The base joint of a small robot is driven by a toothed belt onto a hollow strain wave reducer. Design the pulley on the reducer's input.

- The input is a hub 34 mm across that stands 6 mm out of the fixed housing. Its end face has six M3 threads, 5.3 mm deep, on a 27.5 mm circle.
- Its bore is 21 mm. A cable tube 19.5 mm across, which turns only with the slow output, passes through it and on through the pulley.
- Belt: HTD 5M, 9 mm wide. The motor's pulley has 28 teeth and two flanges; both shafts turn at the same speed.
- Up to 6,000 rpm, and 0.93 N m at the drive's peak.
- The belt is slipped on from the free end, after the pulley is mounted.
- Clean, dry room inside a casting. 600 a year.

Equal speeds fix 28 teeth, which gives a tip diameter of 43.4 mm. That is large enough to put the screws inside the rim. A 3.6 mm web lies on the hub's end face, and the 34 mm recess in front of it takes six M3 cap heads, which end 0.4 mm below the rim. The rim is still 2.5 mm thick under the tooth gaps.

Behind the web the rim reaches 5.5 mm back over the hub. The 34 mm fit centres the pulley, which matters at 6,000 rpm, and the rim stops 0.5 mm short of the fixed housing. The 21 mm bore leaves 0.75 mm round the cable tube.

There is one flange, 46.5 mm across, on the housing side. The free end stays open for the belt, and the motor's pulley guides it. The toothed width is 10.3 mm for the 9 mm belt.

I turn the blank from 6061 for low inertia, then mill tooth gaps and holes.

CAD program (CadQuery, mm):

```python
"""J1 input pulley."""

import math
import cadquery as cq

CLEAR = {3: 3.4, 4: 4.5, 5: 5.5, 8: 9}
IN_PCD = 27.5
PITCH, TEETH = 5, 28
UNDER, DEPTH, WIDTH, TIP = 0.57, 2.2, 3.2, 0.5  # HTD 5M, from the pitch line; tip: radius on a pulley's teeth
TEETH_FROM, END, WEB = -3.3, 7, 3.6


def tip_d():
    return round(2 * (TEETH * PITCH / (2 * math.pi) - UNDER), 2)


def tooth_gap():
    """Half of the gap on +x: the centres of the root's and the tip's arc, where they meet, and where the tip's arc ends."""
    r = tip_d() / 2
    root, apart = cq.Vector(r - DEPTH + WIDTH / 2, 0), WIDTH / 2 + TIP
    x = ((r - TIP) ** 2 - apart**2 + root.x**2) / (2 * root.x)
    tip = cq.Vector(x, math.sqrt((r - TIP) ** 2 - x**2))
    return root, tip, root + (tip - root) * (WIDTH / 2 / apart), tip + cq.Vector(TIP, 0)


def grooves():
    root, tip, flank, land = tooth_gap()
    outside = land + cq.Vector(0.5, 0.25)
    middle = tip + (flank + land - tip * 2).normalized() * TIP
    gap = (
        cq.Workplane("XY")
        .workplane(offset=TEETH_FROM)
        .moveTo(flank.x, flank.y)
        .threePointArc((middle.x, middle.y), (land.x, land.y))
        .lineTo(outside.x, outside.y)
        .lineTo(outside.x, -outside.y)
        .lineTo(land.x, -land.y)
        .threePointArc((middle.x, -middle.y), (flank.x, -flank.y))
        .threePointArc((root.x - WIDTH / 2, 0), (flank.x, flank.y))
        .close()
        .extrude(END - TEETH_FROM)
        .val()
    )
    return (
        cq.Workplane("XY")
        .polarArray(0, 180 / TEETH, 360, TEETH)
        .eachpoint(lambda loc: gap.moved(loc))
    )


J1_TIP = tip_d()
# half section of (diameter, z)
SECTION = [
    (35, -5.5), (46.5, -5.5), (46.5, TEETH_FROM), (J1_TIP, TEETH_FROM), (J1_TIP, END), (34, END),
    (34, WEB), (21, WEB), (21, 0), (34, 0), (34, -5),
]

pulley = (
    cq.Workplane("XZ")
    .polyline([(d / 2, z) for d, z in SECTION])
    .close()
    .revolve(360, (0, 0, 0), (0, 1, 0))
)
pulley = pulley.cut(grooves())

screw_holes = (
    cq.Workplane("XY")
    .polarArray(IN_PCD / 2, 0, 360, 6)
    .circle(CLEAR[3] / 2)
    .extrude(WEB)
)

result = pulley.cut(screw_holes)
```
